- Two insulated wires, each 1.5 mm thick, pass through a cast zinc wall inside an actuator. This part keeps the hole's edge from cutting them.
- Wall: 2.5 mm thick. The hole tapers from 4.8 mm on the gear side to 4.4 mm on the tube side.
- Beside the hole on the tube side, a cast post leaves 2.8 mm from the hole's centre.
- The wires are drawn through after the part is in place, and then stay still.
- Grease on the gear side; -20 to +75 °C.
- It goes in by hand from the gear side, 50,000 times a year.

The part must squeeze through a 4.4 mm hole and then stay there, so it is a soft TPE spool that needs no other fixing. The TPE must be an oil-resistant grade, because the common styrene-based ones swell in grease.

Its 4.5 mm neck is as long as the wall is thick, 2.5 mm. A flange 5.4 mm across and 0.7 mm thick lies on each side. The post limits the flange to 5.6 mm, and 5.4 mm leaves 0.1 mm beside it. The flange still overlaps the hole's edge by 0.5 mm on the narrow side, where it has to hold when the wires are pulled.

The 3.1 mm bore takes both wires side by side, 3.0 mm in all, so they can be drawn through and then have little room to move.

It is moulded over a core pin in two halves that part along the bore, which frees both flanges.

The model, in CadQuery:

```python
"""Wire grommet. z = 0 is the wall's face on the gear side, and z runs toward the tube side."""

import cadquery as cq

BASE_FLOOR = 20
BASE_FACE = 22.5
WIRE_HOLE_D = 4.5
GROMMET_BORE, GROMMET_FLANGE_D, GROMMET_LIP = 3.1, 5.4, 0.7

grip = BASE_FACE - BASE_FLOOR

result = (
    cq.Workplane("XY")
    .workplane(offset=-GROMMET_LIP)
    .circle(GROMMET_FLANGE_D / 2)
    .extrude(GROMMET_LIP)
    .faces(">Z")
    .workplane()
    .circle(WIRE_HOLE_D / 2)
    .extrude(grip)
    .faces(">Z")
    .workplane()
    .circle(GROMMET_FLANGE_D / 2)
    .extrude(GROMMET_LIP)
    .faces(">Z")
    .workplane()
    .hole(GROMMET_BORE)
)
```
